- A toothed belt's end lies on edge in a pocket, with six teeth (30 mm) in matching grooves. This piece presses on its back so that the teeth cannot climb out under 300 N of pull.
- Datum: the belt's back, and the pocket's floor.
- The pocket's opposite wall leans 10°: 4.9 mm from the belt's back at the floor, 7.7 mm at the mouth, 15.7 mm up.
- The belt is 15 mm wide and may be 0.25 mm thicker or thinner than nominal.
- Two M3 screws from above enter threads in the floor, 2.6 mm from the belt's back and 16 mm apart.
- It is fitted from above, through a slot whose edge stands 7.1 mm from the belt's back.
- Belts are changed in place, so it must come out again.
- Yearly need: 1,200, two per axis.

Screws that pull downward have to produce a sideways press on the belt. A 10° wedge does this: before friction, each newton of pull gives 1/tan 10° = 5.7 N of press.

The section is constant, so pieces are sawn from a bevelled strip of 6061-T6, then drilled and tapped in a jig.

- **Size.** 28 mm long, it backs nearly all of the six teeth. It is 14 mm high and stands 1.7 mm above the floor at nominal belt thickness. Pulled fully down it gains 1.7 × tan 10° = 0.3 mm, enough for a belt 0.25 mm thin.
- **Holes.** The wedge moves sideways as it sinks or rises, so the M3 screws have 3.6 mm holes.
- **Back.** Its upper corner is cut off 6.8 mm from the belt's back. At full width, 7.7 mm, it would not pass the slot's edge at 7.1 mm.
- **Lead-in.** The lower front edge is set back 0.3 mm over 1 mm, so it slides down the belt without catching it.
- **Removal.** Friction of only 0.1 on its two faces holds a wedge of up to 2 × 5.7° = 11.4°, so at 10° it stays jammed when the screws are out, and the two plain holes give nothing to draw it by. A third hole, midway between the two and in line with them, is therefore tapped M3 in the lower 6 mm and 3.4 mm wide above. One of the wedge's own M3 × 20 screws, turned down in it, meets the pocket's floor and lifts the wedge by up to 20 − 14 − 1.7 = 4.3 mm, which frees it. The thread is at the bottom because the screw's own stops short of its head.

CAD program (OpenSCAD, mm):

```openscad
// Belt wedge. Its head is cut back to pass the slot above the pocket.
// Drawn in place on the axis, z up: the belt's back is at y = -12.92, the pocket's floor at z = 25.3.

$fn = 96;
eps = 0.01;

HEIGHT = 56;
SLOT_Y = 20;
BELT_PITCH = 5;
BELT_BACK = 1.55;
CORD_OFFSET = 0.57;
TEETH = 15;
LEAD = TEETH * BELT_PITCH;
PULLEY_R = LEAD / (2 * PI) - CORD_OFFSET;
WEDGE_L = 28;
WEDGE_Z = [27, 41];
WEDGE_BACK = 20.6;
WEDGE_ANGLE = 10;
WEDGE_SCREW_X = 8;
WEDGE_SCREW_Y = 15.5;
WEDGE_HOLE_D = 3.6;
WEDGE_BITE = 0.04;
WEDGE_LEAD = [0.3, 1];
WEDGE_HEAD_Y = SLOT_Y - 0.3;
JACK_HOLE_D = 3.4;
JACK_CORE_D = 2.5;  // tapped M3
JACK_THREAD = 6;
BOTH = [-1, 1];

function wedge_y(z) = -WEDGE_BACK + (WEDGE_Z[1] - z) * tan(WEDGE_ANGLE);

bottom = WEDGE_Z[0];
top = WEDGE_Z[1];
face = -PULLEY_R - BELT_BACK + WEDGE_BITE;

module profile() {
    intersection() {
        polygon([
            [face - WEDGE_LEAD[0], bottom],
            [face, bottom + WEDGE_LEAD[1]],
            [face, top],
            [wedge_y(top), top],
            [wedge_y(bottom), bottom]
        ]);
        square([2 * WEDGE_HEAD_Y, 2 * HEIGHT], center = true);
    }
}

module wedge() {
    difference() {
        rotate([90, 0, 90])
            linear_extrude(height = WEDGE_L, center = true)
                profile();
        for (s = BOTH)
            translate([s * WEDGE_SCREW_X, -WEDGE_SCREW_Y, bottom - eps])
                cylinder(d = WEDGE_HOLE_D, h = top - bottom + 2 * eps);
        // A screw turned down in the middle hole bears on the pocket's floor and lifts the wedge out.
        translate([0, -WEDGE_SCREW_Y, bottom - eps])
            cylinder(d = JACK_CORE_D, h = top - bottom + 2 * eps);
        translate([0, -WEDGE_SCREW_Y, bottom + JACK_THREAD])
            cylinder(d = JACK_HOLE_D, h = top - bottom - JACK_THREAD + eps);
    }
}

wedge();
```
